This is the belly of one half of a balancing board, under its electronics. x is from the centreline (front is minus), y from the board's middle, z from the axle; the ground is at -100.

- Frame rims at z -16, M4 threads at (±40, 68), (±80, 128), (±81.5, 177.5), (±81.5, 233).
- Upper shell: seam at z 6, half-length 50 at the middle, 113 at y 160, 109 at y 241; inside its flanks a rebate, 1.3 in from the outside and 2.7 high.
- End openings: pivot flange, radius 30; axle seal, radius 11.9.
- Speaker, waterproof, 50 across: (0, 135), ears at x ±30, z -49.
- Two modules: x ±50, screws at y 132 and 160, z -38.
- Button, 12 mm thread: rear flank, y 45, z -7.
- Lamp, 63.6 long: front flank, y 203, foot at z -12; two screws, 16 in from the flank's edge at the seam and 14 either side of the lamp's middle.

Keep 30 mm off the ground. It carries 60 g of fittings at 5 g, no rider. Splashes, IP54. 50,000 a year.

The shell carries almost nothing but has many seats, so it is injection moulded in flame-retardant ABS with 2.5 mm walls. The end walls are thinner, 2 mm at the board's middle and 2.25 mm at the wheel, and the flanks thicken to about 3 mm at the seam. The belly falls to z -61, which leaves 39 mm to the ground.

Eight wells rise from the belly to the frame's rims. Each hides an M4 screw head and puts only 2.5 mm of plastic under it, so the screws stay short. Bosses for speaker, modules and lamp rise the same way, all in line with the mould's opening. The button's round recess points backward and needs a slide. The slide also hollows the foot under that recess from outside, to walls of about 2.5 mm; a solid foot would be up to 10 mm deep and would sink. The modules' and the lamp's pilot holes run down to the inside of the wall, the lamp's with ends that slant like the flank. Holes only as deep as the screws need would leave 8 to 12 mm of solid boss under the modules' and about 5 mm under the lamp's, which would sink too. The modules' core pins are slender, 2.3 mm thick and up to 20 mm long, so each stands in an ejector sleeve that pushes its boss off straight.

Along both flanks a lip 2.5 mm high and 1.5 mm thick at its foot stands inside the upper shell, so splashes have to climb. The lamp's notch cuts the front lip away for 64 mm, and splashes need not climb there. The end walls have no lip and only butt against the upper shell, and the wheel throws its water at one of them. There is no gasket, so IP54 must be tested. Two 2.5 mm drains close to the lowest line let out what gets in. Eight slots under the speaker let the sound through. The pivot's opening clears its flange by 0.4 mm, and the axle's squeezes the seal by the same amount.

CAD program (build123d, mm):

```python
"""Right lower shell."""

import math
from functools import cache
from build123d import *

WALL, DRAFT = 2.5, 1
WAIST_Y, SEAM_Z, DECK_Z = 1, 6, 37
FLANK = [(SEAM_Z, 50, 113, 160, 108), (24, 42, 107.5, 152, 97), (DECK_Z, 26, 94, 144, 76)]  # z, x at the waist, corner x and y, x at the fender
FLANK_END = 256
HULL = [(WAIST_Y, 38, 4, -35), (105, 77, 28, -55), (160, 92, 40, -61), (246, 94, 44, -56)]  # y, x of the bilge, x of the flat belly, z of the belly
HULL_END, BELOW_BELLY = 243.5, -66
DRAINS, DRAIN_D = [(34, HULL[2][0] + 4)], 2.5
FLANGE_GAP = 0.4
LIP_H, LIP_T = 2.5, 1.2
SEAL_R = 11.5
GILL_DEPTH = 1.2
SLOTS, SLOT_PITCH = 5, 15
SLOT_TOP, SLOT_FOOT = (77, 1), (62, -14)
COLLAR_Y = 28
COLLAR_DOWN = [(26, -3), (26, -10), (26, -17)]
PORT_Y, PORT_Z, PORT_D, PORT_X, PORT_HOLE = 45, -7, 16, 55.5, 12.3
LAMP_Y, LAMP_L, LAMP_Z = 203, 64, -12
LAMP_LUGS = [(-16, -14), (-16, 14)]
RIM_Z = -16
FLANGE_R = 30
HULL_SCREWS, HULL_SEAT_Z = [(40, 68), (80, 128), (81.5, 177.5), (81.5, 233)], RIM_Z - WALL
SPEAKER_Y, SPEAKER_R, SPEAKER_Z, SPEAKER_EAR = 135, 25, -49, 30
MODULE_X, MODULE_Y, MODULE_Z, MODULE_PITCH = 50, 146, -38, 28


def tan(angle):
    return math.tan(math.radians(angle))


def both(half):
    """A whole outline from its half on +x."""
    return [*half, *((-x, *rest) for x, *rest in reversed(half) if x)]


def pairs(places):
    """Each place and its mirror image, fore and aft."""
    return [(side * x, *rest) for x, *rest in places for side in (1, -1)]


def oblong(x0, x1, y0, y1):
    return [(x0, y0), (x1, y0), (x1, y1), (x0, y1)]


def inset(outline, by):
    """The outline with every side moved inward."""
    sides = list(zip(outline, [*outline[1:], outline[0]]))
    way = math.copysign(1, sum(a[0] * b[1] - a[1] * b[0] for a, b in sides))
    normals = [Vector(a[1] - b[1], b[0] - a[0]).normalized() * way for a, b in sides]
    moves = [(m + n) * (by / (1 + m.dot(n))) for m, n in zip([normals[-1], *normals], normals)]
    return [(x + move.X, y + move.Y) for (x, y), move in zip(outline, moves)]


def drafted(outline, z0, z1, draft=DRAFT):
    """An extrusion that has the outline at z0 and narrows toward z1; a corner's third number is its radius."""
    foot = [Vector(x, y, z0) for x, y, *_ in outline]
    head = [Vector(x, y, z1) for x, y in inset([corner[:2] for corner in outline], abs(z1 - z0) * tan(draft))]
    sides = [(foot[k - 1], foot[k], head[k], head[k - 1]) for k in range(len(foot))]
    solid = Solid(Shell([Face(Wire.make_polygon(corners)) for corners in (foot, head, *sides)]))
    for corner, a, b in zip(outline, foot, head):
        if len(corner) > 2:
            solid = solid.fillet(corner[2], [min(solid.edges(), key=lambda edge: (edge.center() - (a + b) / 2).length)])
    return solid


def post(radius, z0, z1, draft=DRAFT):
    """A round boss or core pin that has the radius at z0 and narrows toward z1."""
    base, height = Plane((0, 0, z0), z_dir=(0, 0, z1 - z0)), abs(z1 - z0)
    return Solid.make_cone(radius, radius - height * tan(draft), height, base) if draft else Solid.make_cylinder(radius, height, base)


def rib(start, end, width, z0, z1, draft=DRAFT):
    """A straight rib that has the width at z0."""
    across = Vector(start[1] - end[1], end[0] - start[0]).normalized() * (width / 2)
    return drafted([(x + s * across.X, y + s * across.Y) for (x, y), s in ((start, 1), (start, -1), (end, -1), (end, 1))], z0, z1, draft)


def turned(profile):
    """A solid of revolution about z from (radius, z) corners."""
    return Solid.revolve(Face(Wire.make_polygon([(r, 0, z) for r, z in profile])), 360, Axis.Z)


def along_y(z=0, x=0):
    """Lays what is drawn about z along y."""
    return Pos(x, 0, z) * Rot(-90, 0, 0)


def seam_x(y):
    """Half the body's length at the seam."""
    _, waist, corner, corner_y, end = FLANK[0]
    if y < corner_y:
        return waist + (corner - waist) * (y - WAIST_Y) / (corner_y - WAIST_Y)
    return corner + (end - corner) * (y - corner_y) / (FLANK_END - corner_y)


def seam(y0, y1):
    return both([(seam_x(y), y) for y in (y0, FLANK[0][3], y1)])


def louvre(skin, start, end, up):
    """A step along a line (y, z) on the flank, open toward the half of the mould that forms it."""
    sections = []
    for k in range(4):
        y, z = (a + (b - a) * k / 3 for a, b in zip(start, end))
        x = max(point.X for point, _ in skin.find_intersection_points(Axis((0, y, z), (1, 0, 0)))) - GILL_DEPTH
        sections.append(Wire.make_polygon([(x, y, z), (x + 5, y, z + 0.3 * up), (x + 5, y, z + 8 * up), (x - 0.3, y, z + 8 * up)]))
    step = Solid.make_loft(sections)
    return [step, step.mirror(Plane.YZ)]


def lamp_place(front):
    """The lamp's own axes: x out of the front flank, y along the seam."""
    slant = math.degrees(math.atan2(seam_x(LAMP_Y) - seam_x(LAMP_Y + 1), 1))
    return Pos(front * seam_x(LAMP_Y), LAMP_Y) * Rot(0, 0, slant if front > 0 else 180 - slant)


@cache
def hull_body(wall=0):
    """The rounded belly of a half, or what lies one wall inside it."""
    sections = []
    for y, bilge, flat, z in HULL:
        curves = [[(side * (seam_x(y) - 1.33 * wall), y, SEAM_Z), (side * (bilge - 0.8 * wall), y, z + wall), (side * flat, y, z + wall)] for side in (1, -1)]
        lines = [Edge.make_line(curves[0][k], curves[1][k]) for k in (0, 2)]
        sections.append(Wire([lines[0], Edge.make_bezier(*curves[1]), lines[1], Edge.make_bezier(*curves[0])]))
    ends = drafted(oblong(-130, 130, WAIST_Y + 0.05 + 0.8 * wall, HULL_END - 0.9 * wall), SEAM_Z, -70)
    return Solid.make_loft(sections, ruled=True) & ends


def port_recess(front):
    """The round opening in the rear flank, its panel hole, and the hollow in the foot below, all formed by the slide."""
    bore = turned([(0, PORT_X - 4), (PORT_HOLE / 2 - 0.1, PORT_X - 4), (PORT_HOLE / 2 + 0.05, PORT_X), (PORT_D / 2, PORT_X), (PORT_D / 2 + 0.6, PORT_X + 20), (0, PORT_X + 20)])
    hollow = drafted(oblong(0, -front * 22, 0.2 - PORT_D / 2, PORT_D / 2 - 0.2), PORT_X - 2 + WALL, PORT_X + 20, -DRAFT)
    return [solid.moved(Pos(0, PORT_Y, PORT_Z) * Rot(0, -90 * front, 0)) for solid in (bore, hollow)]


def lamp_notch(front):
    return drafted(oblong(-14, 5, -LAMP_L / 2, LAMP_L / 2), LAMP_Z, 12, -0.6).moved(lamp_place(front))


def hull_notches():
    """The pivot and the axle pass the end walls here."""
    ends = (FLANGE_R + FLANGE_GAP, -40, 4.5), (SEAL_R, 239, 290)
    return [solid for radius, y0, y1 in ends for solid in (post(radius, y0, y1, 0).moved(along_y()), drafted(oblong(-radius, radius, y0, y1), 0, 12, -DRAFT))]


def hull_well():
    return post(4.5, HULL_SEAT_Z, BELOW_BELLY, -DRAFT)


def speaker_slots():
    return [rib((x, SPEAKER_Y - reach), (x, SPEAKER_Y + reach), 1.8, SPEAKER_Z - 2, BELOW_BELLY, -2) for x, reach in pairs([(2.5, 18), (7.5, 16.5), (12.5, 13), (17.5, 6)])]


def drains():
    """What water gets in leaves at the lowest line of the belly"""
    return [post(DRAIN_D / 2, HULL[2][3] + WALL + 1, BELOW_BELLY, -2).moved(Pos(place)) for place in pairs(DRAINS)]


def module_screws(x):
    return [(x, MODULE_Y + side * MODULE_PITCH / 2) for side in (1, -1)]


def lower_shell(front, audio):
    skin, within = hull_body(), hull_body(WALL / 2)
    with BuildPart() as shell:
        add(skin)
        add(drafted(inset(seam(2.9, 241), 1.5), SEAM_Z, SEAM_Z + LIP_H, 12))
        add(hull_body(WALL), mode=Mode.SUBTRACT)
        add(drafted(inset(seam(-4, 250), 1.5 + LIP_T + 0.3), SEAM_Z, 12, 0), mode=Mode.SUBTRACT)

        # Screw wells, bosses and the port's panel rise from the belly; the pilot holes of tall bosses run down to the wall, so that they don't sink
        posts = [post(6.3, RIM_Z, BELOW_BELLY, -DRAFT).moved(Pos(x, y)) for x, y in pairs(HULL_SCREWS)]
        pilots = [post(1.15, LAMP_Z, -50, 0.25).moved(lamp_place(front) * Pos(lug)) & hull_body(WALL) for lug in LAMP_LUGS]
        posts += [post(3.2, LAMP_Z, -50, -DRAFT).moved(lamp_place(front) * Pos(lug)) for lug in LAMP_LUGS]
        panel = Plane((-front * (PORT_X - 2), PORT_Y, PORT_Z), x_dir=(0, 1, 0), z_dir=(-front, 0, 0))
        with BuildSketch(panel, mode=Mode.PRIVATE) as boss:
            Circle(PORT_D / 2 + 2.3)
            Polygon(*[(u, -front * v) for u, v in both([(PORT_D / 2 + 2.3, 0), (PORT_D / 2 + 2.8, -20)])], align=None)
        posts.append(Solid.extrude(boss.sketch.face(), panel.z_dir * 20))
        if audio:
            ears, modules = pairs([(SPEAKER_EAR, SPEAKER_Y)]), module_screws(MODULE_X) + module_screws(-MODULE_X)
            posts += [post(3, z, BELOW_BELLY, -DRAFT).moved(Pos(place)) for places, z in ((ears, SPEAKER_Z), (modules, MODULE_Z)) for place in places]
            pilots += [post(1.15, SPEAKER_Z, SPEAKER_Z - 7.4, 0).moved(Pos(place)) for place in ears]
            pilots += [post(1.15, MODULE_Z, BELOW_BELLY, 0.25).moved(Pos(place)) & hull_body(WALL) for place in modules]
            posts.append(turned([(SPEAKER_R - 2.5, SPEAKER_Z), (SPEAKER_R - 1, SPEAKER_Z), (SPEAKER_R - 0.7, BELOW_BELLY), (SPEAKER_R - 2.8, BELOW_BELLY)]).moved(Pos(0, SPEAKER_Y)))
            pilots += speaker_slots()
        add([solid & within for solid in posts])
        add(pilots + drains(), mode=Mode.SUBTRACT)
        with Locations(*pairs(HULL_SCREWS)):
            add([hull_well(), post(2.3, RIM_Z, HULL_SEAT_Z, 0)], mode=Mode.SUBTRACT)
        add([*port_recess(front), lamp_notch(front)], mode=Mode.SUBTRACT)
        add(hull_notches(), mode=Mode.SUBTRACT)

        # Slanted slots and the ribbed collar
        lines = [((SLOT_FOOT[0] + k * SLOT_PITCH, SLOT_FOOT[1]), (SLOT_TOP[0] + k * SLOT_PITCH, SLOT_TOP[1])) for k in range(SLOTS)]
        lines += [((4, z), (y, z)) for y, z in COLLAR_DOWN]
        add([step for line in lines for step in louvre(skin, *line, -1)], mode=Mode.SUBTRACT)
        add(drafted(oblong(-80, 80, COLLAR_Y - 0.6, COLLAR_Y + 0.6), SEAM_Z - 1, -50, -0.6) - hull_body(0.6), mode=Mode.SUBTRACT)
    return shell.part


@cache
def make_right_lower_shell():
    return lower_shell(front=-1, audio=True)


result = make_right_lower_shell()
```
